- Lower deck of a cargo drone's hub; the upper deck is 88 mm above. 50 a year.
- Datum: hub centre. Eight arms point at 22.5° from x, then every 45°.
- Arm bulkheads: M3 at radii 289 and 367, 22 mm either side of each arm line.
- Posts: M3 at radius 365, every 45° from x, and at (±71, ±166).
- Box rails below: M5 at (±195, ±166). Their lock bolts: M3 at (150, ±183.5) and (150, ±197.5).
- Speed controllers, which shed heat downward: M3 at x ±90 and ±140, y ±24 and ±72.
- Power board: M3 at (±32, ±84) and (±46, 0); it needs air from below.
- Cable posts: M3 at (±66, 0) and (0, 97).
- Motor sockets: M3 at radius 237, 6 mm either side of each arm line.
- Switch: M7 at (22, 363).
- Spare aerial holes: 6.5 mm at (±22, −363), straight below the upper deck's two aerial sockets.
- Loads in a hard landing: 265 N up at radius 658 on four arms; a 14 kg box at 3 g.

The decks work as a pair. A landing's moment about an arm's outer bulkhead, 265 N × 291 mm = 77 N m, becomes about 860 N of pull in this plate. Sheet 2 mm thick is enough for that: beside a 22 mm arm slot, a strip as wide as the bulkhead's screws and their edges, 54 mm, keeps 64 mm² and sees 13 MPa.

I laser-cut it from 6061-T6 and anodise it black. Every interface is then a hole in one profile, and 50 a year need no tool. A radius of 374 mm leaves 4.6 mm of metal outside the outermost bulkhead holes.

A solid disc would weigh 2.4 kg, so I open windows at the rim, between the arms and fore and aft. An 80 × 130 mm window lets air reach the board. The sheet stays whole under the controllers, because there it is their heat spreader. M3 screws get 3.4 mm holes and M5 bolts 5.5 mm.

CAD program (CadQuery, mm):

```python
"""Lower plate."""

import math
import cadquery as cq

CLEAR = {3: 3.4, 4: 4.5, 5: 5.5}
ARMS = 8
FIRST_ARM = 22.5
ARM_STEP = 360 / ARMS
HUB_R, DECK_T = 374, 2
POST_R = 365
STAY_X = 71  # four more posts stand over the box's rails and carry the top plate between the battery packs
BULKHEAD_R = (289, 367)
BULKHEAD_SCREW = 22
RIM_WINDOW_R, RIM_WINDOW_ANGLE = (266, 353), 13.5
ARM_SLOT_R, ARM_SLOT = 327, (50, 22)
AERIAL_XY = [(-22, -363), (22, -363)]
AERIAL_HOLE = 6.5
SWITCH_XY = (22, 363)
SWITCH_HOLE = 7.2
BOARD_HOLES = (64, 168)
BOARD_MIDDLE_X = 46
ESC_X = 115
ESC_Y = (72, 24, -24, -72)
ESC_HOLES = 50
LOOM_X = 66
LOOM_Y = 97
PHASE_R = 232
PHASE_NUTS = [(5, -6), (5, 6)]
RAIL_Y = 175
RAIL_BOLT_X = 195
RAIL_BOLT_Y = 166
BOX_BOLT_X = 150
BOLT_SCREWS = (8, 22)


def polar(r, angle):
    return r * math.cos(math.radians(angle)), r * math.sin(math.radians(angle))


def turned(x, y, angle):
    """The point x, y turned about the hub's axis."""
    c, s = polar(1, angle)
    return x * c - y * s, x * s + y * c


def corners(size, x=0, y=0):
    """The four corners of a rectangle about x, y."""
    return [(x + i * size[0] / 2, y + j * size[1] / 2) for i in (-1, 1) for j in (-1, 1)]


ARM_ANGLES = [FIRST_ARM + k * ARM_STEP for k in range(ARMS)]
RIM_POSTS = [polar(POST_R, k * ARM_STEP) for k in range(ARMS)]
BULKHEAD_HOLES = [turned(r, s * BULKHEAD_SCREW, a) for a in ARM_ANGLES for r in BULKHEAD_R for s in (-1, 1)]
ESCS = [(x, y) for x in (-ESC_X, ESC_X) for y in ESC_Y]
ESC_SCREWS = [(x + s * ESC_HOLES / 2, y) for x, y in ESCS for s in (-1, 1)]
PHASE_SCREWS = [turned(PHASE_R + x, y, a) for a in ARM_ANGLES for x, y in PHASE_NUTS]
BOARD_SCREWS = corners(BOARD_HOLES) + [(-BOARD_MIDDLE_X, 0), (BOARD_MIDDLE_X, 0)]
LOOM_POSTS = [(-LOOM_X, 0), (LOOM_X, 0), (0, LOOM_Y)]
STAY_POSTS = corners((2 * STAY_X, 2 * RAIL_BOLT_Y))
RAIL_BOLTS = corners((2 * RAIL_BOLT_X, 2 * RAIL_BOLT_Y))  # the first two, at x = -195, also hold the stops for the sliding box
BOX_BOLT_SCREWS = [(BOX_BOLT_X, side * (RAIL_Y + 0.5 + x)) for side in (1, -1) for x in BOLT_SCREWS]
LOWER_HOLES = {CLEAR[3]: RIM_POSTS + STAY_POSTS + BULKHEAD_HOLES + ESC_SCREWS + PHASE_SCREWS + BOARD_SCREWS + LOOM_POSTS + BOX_BOLT_SCREWS,
               CLEAR[5]: RAIL_BOLTS, AERIAL_HOLE: AERIAL_XY, SWITCH_HOLE: [SWITCH_XY]}


def sector(radii, half_angle, corner):
    """A window between two radii, about +x."""
    r0, r1 = radii
    return (
        cq.Workplane("XY")
        .moveTo(*polar(r0, -half_angle))
        .lineTo(*polar(r1, -half_angle))
        .threePointArc((r1, 0), polar(r1, half_angle))
        .lineTo(*polar(r0, half_angle))
        .threePointArc((r0, 0), polar(r0, -half_angle))
        .close()
        .extrude(DECK_T)
        .edges("|Z")
        .fillet(corner)
    )


def windows(places, length, width, corner):
    """Rounded rectangular windows at the places on a workplane."""
    window = cq.Workplane("XY").rect(length, width).extrude(DECK_T).edges("|Z").fillet(corner).val()
    return places.eachpoint(lambda loc: window.moved(loc))


def hub():
    """What both plates have: the rim, four rim windows, a slot along each arm and a window fore and aft."""
    rim, inner = sector(RIM_WINDOW_R, RIM_WINDOW_ANGLE, 10), sector((198, 244), RIM_WINDOW_ANGLE, 8)
    body = cq.Workplane("XY").circle(HUB_R).extrude(DECK_T)
    for angle in (0, 90, 180, 270):
        body = body.cut(rim.rotate((0, 0, 0), (0, 0, 1), angle))
    for angle in (90, 270):
        body = body.cut(inner.rotate((0, 0, 0), (0, 0, 1), angle))
    return body.cut(windows(cq.Workplane("XY").polarArray(ARM_SLOT_R, FIRST_ARM, 360, ARMS), *ARM_SLOT, 5))


plate = hub()
for side in (-1, 1):
    plate = plate.cut(windows(cq.Workplane("XY").polarArray(312, 45 + side * 11, 360, 4), 80, 42, 10))
    plate = plate.polarArray(350, 45 + side * 2.4, 360, 4).slot2D(22, 5, 90).cutThruAll()  # tie slots
plate = plate.cut(windows(cq.Workplane("XY").pushPoints(corners((290, 252))), 100, 46, 14))
plate = plate.cut(windows(cq.Workplane("XY").pushPoints([(0, -140), (0, 140)]), 100, 70, 10))
plate = plate.cut(windows(cq.Workplane("XY").pushPoints([(0, 0)]), 80, 130, 10))  # air for the board

for d, places in LOWER_HOLES.items():
    plate = plate.pushPoints(places).circle(d / 2).cutThruAll()

result = plate
```
